A toy robot's head is turned by a small gearbox in its chest. Design the gear that sits on the gearbox's shaft and drives the large gear on the neck.

1. Datum: the end face of the gearbox's output hub, 4.5 mm across, from which the shaft stands out 6.85 mm. The shaft is steel, 2 mm and knurled.
2. The neck gear is acetal and has 45 teeth, module 0.7, 20 degrees, profile shift -0.3. It is 3.5 mm thick and lies 2.65 to 6.15 mm from the datum. The axes are 19.6 mm apart.
3. A clutch on the neck slips at 0.19 N m, so the teeth never see more. The shaft turns at about 95 rpm, both ways.
4. It must go on by hand press without a gauge, and never walk along the shaft.
5. Indoors, greased once. 100,000 a year.

The distance between the axes leaves room for 11 teeth: 2 x 19.6 / 0.7 = 56, less 45. So few teeth would be undercut at the root, so the profile is shifted by +0.3, which removes most of that and balances the neck gear's -0.3.

At the clutch's limit the teeth carry 0.19 N m / 15.75 mm = 12 N. Over 3.5 mm of contact that is about 12 / (3.5 x 0.7 x 0.25) = 20 MPa, which acetal bears easily. The neck gear is acetal too, and such a pair wears faster than acetal on an unlike plastic such as nylon; but at no more than 12 N and about 0.04 m/s, with grease, it suits a toy. Acetal also moulds complete with its teeth.

The teeth are 4.2 mm long and reach past the neck gear on the shaft's free side, so some end play costs no contact.

Below them a plain hub of 5.5 mm runs down to the gearbox's own hub. That face is the stop: the pinion is pressed until it touches, and sits at the right height. The bore is 1.96 mm for the 2 mm knurl, with a 0.3 mm lead-in at the hub end.

The part in FreeCAD (millimetres):

```python
"""Neck pinion, drawn upside down: z = 0 is at the shaft's free end, and the hub's end at z = 6.85 stops on the gearbox's output hub, the datum."""

import math
import FreeCAD as App
import Part
from FreeCAD import Vector

DRAFT = 0.6
BACKLASH = 0.1
NECK_MODULE = 0.7
NECK_PINION_TEETH = 11
NECK_SHIFT = 0.3
TIGHT_BORE = 1.96
LEAD_IN = 0.3
HUB_D = 4.5
HUB_END = 0.85
BOX_Z = (-26.6, 17.3)
OUTPUT_Z = (BOX_Z[0] - 0.4, 25)
HUB_Z = (BOX_Z[0] - HUB_END, BOX_Z[1] + HUB_END)  # the second is the end of the gearbox's output hub, where the pinion stops
NECK_GEAR_Z = (247.5, 251)
NECK_BOX_Z = 226.7


def polar(radius, degrees):
    return Vector(radius * math.cos(math.radians(degrees)), radius * math.sin(math.radians(degrees)), 0)


def gear_face(teeth, shift, module):
    """Involute spur teeth of 20 degrees, the first on +x. A wheel's teeth keep their thickness from the base circle down."""
    pitch, pressure = module * teeth / 2, math.radians(20)
    base, root, tip = pitch * math.cos(pressure), pitch - module * (1.25 - shift), pitch + module * (1 + min(shift, 0.25))

    def half(r):
        roll = math.acos(min(base / r, 1))
        thick = module * (math.pi / 2 + 2 * shift * math.tan(pressure)) - BACKLASH / 2
        return math.degrees(thick / (2 * pitch) + math.tan(pressure) - pressure - math.tan(roll) + roll)

    low = max(base, root)
    radii, foot, edges = (low, (low + tip) / 2, tip), half(low) * (low / root if shift < 0 else 1), []
    for k in range(teeth):
        mid = 360 * k / teeth
        up = [polar(r, mid - half(r)) for r in radii]
        down = [polar(r, mid + half(r)) for r in radii[::-1]]
        gap = [down[-1]]
        if root < low:
            gap += [polar(root, mid + foot), polar(root, mid + 360 / teeth - foot)]
        gap.append(polar(low, mid + 360 / teeth - half(low)))
        edges += [Part.Arc(*up).toShape(), Part.LineSegment(up[-1], down[0]).toShape(), Part.Arc(*down).toShape()]
        edges += [Part.LineSegment(a, b).toShape() for a, b in zip(gap, gap[1:])]
    return Part.Face(Part.Wire(edges))


def press_bore(length):
    """Along z, for a knurled shaft that enters at the mouth."""
    r = TIGHT_BORE / 2
    bore = Part.makeCylinder(r, length - LEAD_IN)
    lead_in = Part.makeCone(r, r + LEAD_IN, LEAD_IN, Vector(0, 0, length - LEAD_IN))
    return bore.fuse(lead_in)


height, length = OUTPUT_Z[1] + NECK_BOX_Z - NECK_GEAR_Z[0], OUTPUT_Z[1] - HUB_Z[1]
hub_r, hub_length = (HUB_D + 1) / 2, length - height

pinion = gear_face(NECK_PINION_TEETH, NECK_SHIFT, NECK_MODULE).extrude(Vector(0, 0, height))
hub = Part.makeCone(hub_r, hub_r - hub_length * math.tan(math.radians(DRAFT)), hub_length, Vector(0, 0, height))
pinion = pinion.fuse(hub).removeSplitter()
pinion = pinion.cut(press_bore(length))

result = pinion
Part.show(result)
```
